A removable cover is needed for the lower right side of a vacuum machine, where the exhaust outlet and two water valves come through.

- Datum: the lower front mounting boss; first figure rearward, second upward. Bosses with M5 threads stand at 0, 0; 407, 0; 0, 670 and 407, 670 mm. They rise 18.5 mm from the frame.
- Neighbouring covers leave −15 to 422 mm rearward, and end at 712 mm above. The floor is at −75 mm. Outer faces lie flush, 20 mm from the frame.
- Outlet axis at 261, 485. Its closed clamp, 109 mm high, reaches 50 mm forward and 44 mm rearward of the axis, and stays shut while the cover is pulled outward over it.
- Water valves at 346, 86 and 346, 192. Their handles reach 46 mm above the axis and, when shut, 40 mm sideways.
- The cover must be earthed through its mounting.
- Clean room; 12 a year.

Service staff must be able to pull this cover outward over the closed clamp and both valve handles. That decides its openings.

The one for the outlet is 120 × 140 mm, so the closed clamp passes with 10 mm or more on every side. The one for the valves is 90 × 245 mm. A shut handle reaches 40 mm sideways and the opening 45 mm, so the cover clears it with the water on or off.

The rest is a tray of 433 × 763 mm, laser-cut and folded from 1.5 mm DC01. It needs no tooling and weighs about 4 kg, which one recessed pull can handle. Its edges are 20 mm deep: the 18.5 mm bosses plus the sheet. They stiffen it and close the gap to the frame.

Holes of 6.5 mm give M5 thumb screws 0.75 mm of play each way. Powder coat keeps rust off, but it insulates, so the steel stays bare under the screw heads and the screws earth the cover.

The model, in CadQuery:

```python
"""Exhaust cover. Its origin is the middle of its outer face; x runs rearward, y upward and z outward.

The places below count from the machine's front and the floor, in the machine's axes, y rearward and z upward: the brief's datum, the lower front boss, is at 1489, 75.
"""

import cadquery as cq

SKIRT_Z = 20  # lower edge of the covers
SHEET, FOLD, SEAM = 1.5, 20, 1  # covers: thickness, depth of their folds, half the gap between two
PROCESS_OUTLET = (1750, 560)  # y and z on the right side
WATER_Y = 1835
STUB_Y, POST_Y = 1475, 1910  # seams at either side of the cover
BASE_Z, WAIST_Z = 75, 785
EDGE = 14
PULL_CUT = (72, 52)
LOW = (SKIRT_Z, WAIST_Z - 2 * SEAM)

WIDTH, HEIGHT = POST_Y - STUB_Y - 2 * SEAM, LOW[1] - LOW[0]
BEND = 2 * SHEET  # outside radius of the folds
SCREWS = [(y, z) for y in (STUB_Y + EDGE, POST_Y - EDGE) for z in (BASE_Z, 745)]
PULL = (1597, 550)
OPENINGS = [(120, 140, *PROCESS_OUTLET), (90, 245, WATER_Y, 210)]


def channel(plane, width, length):
    """A sheet with its outer face at z = 0, folded down along two opposite sides."""
    flat = width / 2 - BEND
    return (
        cq.Workplane(plane)
        .moveTo(-width / 2, -FOLD)
        .vLineTo(-BEND)
        .tangentArcPoint((BEND, BEND))
        .hLineTo(flat)
        .tangentArcPoint((BEND, -BEND))
        .vLineTo(-FOLD)
        .hLine(-SHEET)
        .vLineTo(-BEND)
        .tangentArcPoint((SHEET - BEND, BEND - SHEET))
        .hLineTo(-flat)
        .tangentArcPoint((SHEET - BEND, SHEET - BEND))
        .vLineTo(-FOLD)
        .close()
        .extrude(length / 2, both=True)
    )


# The folds stop short of the corners
cover = channel("XZ", WIDTH, HEIGHT - 2 * BEND).union(channel("YZ", HEIGHT, WIDTH - 2 * BEND))

# Places on the wall, seen from the middle of the cover
wall = cq.Workplane("XY", origin=(-(STUB_Y + POST_Y) / 2, -(LOW[0] + LOW[1]) / 2, 0))

cover = cover.cut(wall.pushPoints(SCREWS).circle(6.5 / 2).extrude(-SHEET))
cover = cover.cut(wall.pushPoints([PULL]).rect(*PULL_CUT).extrude(-SHEET))
for w, h, u, v in OPENINGS:
    cover = cover.cut(wall.pushPoints([(u, v)]).rect(w, h).extrude(-SHEET).edges("|Z").fillet(2))

result = cover
```
